Every pulley of a tracked robot turns on two 6001 bearings on a fixed axle. An M6 screw in the axle's end clamps the inner rings, and this part passes the clamping force from one to the other.

- Inner rings: 12 mm bore, 17.1 mm outside diameter.
- Gap between the bearings: 10 mm, set by a sleeve of that length between the outer rings. The sleeve's bore is 24 mm, and it turns with the pulley.
- Axle journal: 11.99 mm, with a 0.5 mm chamfer at its end.
- The bearings are pressed in before the wheel goes on its axle. From then on nobody can reach this part, and it must not drop out of line and block the axle.
- Nothing may rub on the bearings' seals.

Four are needed a year.

A plain tube would carry the clamp force, but it could sink by several millimetres inside the sleeve before the axle arrives. So I give it a collar 23.5 mm across. In the 24 mm sleeve it can sit at most 0.25 mm off centre, and the 0.5 mm chamfers on bore and journal pick that up.

At both ends the part necks down to 16 mm for 1.5 mm. The ends then touch the inner rings only, and the collar stays clear of the seals. It is 10 mm long, the same as the sleeve, so clamping doesn't load the balls sideways. That holds only if the two lengths really match, so spacer and sleeve are faced to within 0.02 mm of each other. The bore is 12.1 mm, an easy slide on the journal.

The end faces measure π × (8² - 6.55²) = 66 mm². If the M6 pulls 4 kN, they see 61 MPa, which 6061-T6 carries easily. It is turned and parted off the bar, then turned round to face and chamfer the parted end, and being the same at both ends it can't go in backwards.

CAD program (build123d, mm):

```python
"""Bearing spacer."""

from build123d import *

BEARING_BORE = 12
SPACER_L = 10
SPACER_D = 16
SPACER_COLLAR_D, SPACER_NECK = 23.5, 1.5  # centres the spacer in the sleeve until the axle is in, clear of the bearings' seals
LEAD_IN, EDGE_BREAK, SLEEVE_PLAY = 0.5, 0.3, 0.1


def turned(*points):
    """Half the section of a round piece, as radius and height."""
    with BuildSketch(Plane.XZ) as section:
        with BuildLine():
            Polyline(*points, close=True)
        make_face()
    return section.sketch


with BuildPart() as spacer:
    bore, neck, collar = (BEARING_BORE + SLEEVE_PLAY) / 2, SPACER_D / 2, SPACER_COLLAR_D / 2
    half = [(bore, LEAD_IN), (bore + LEAD_IN, 0), (neck, 0), (neck, SPACER_NECK), (collar - EDGE_BREAK, SPACER_NECK), (collar, SPACER_NECK + EDGE_BREAK)]
    revolve(turned(*half, *[(r, SPACER_L - z) for r, z in reversed(half)]), Axis.Z)

result = spacer.part
```
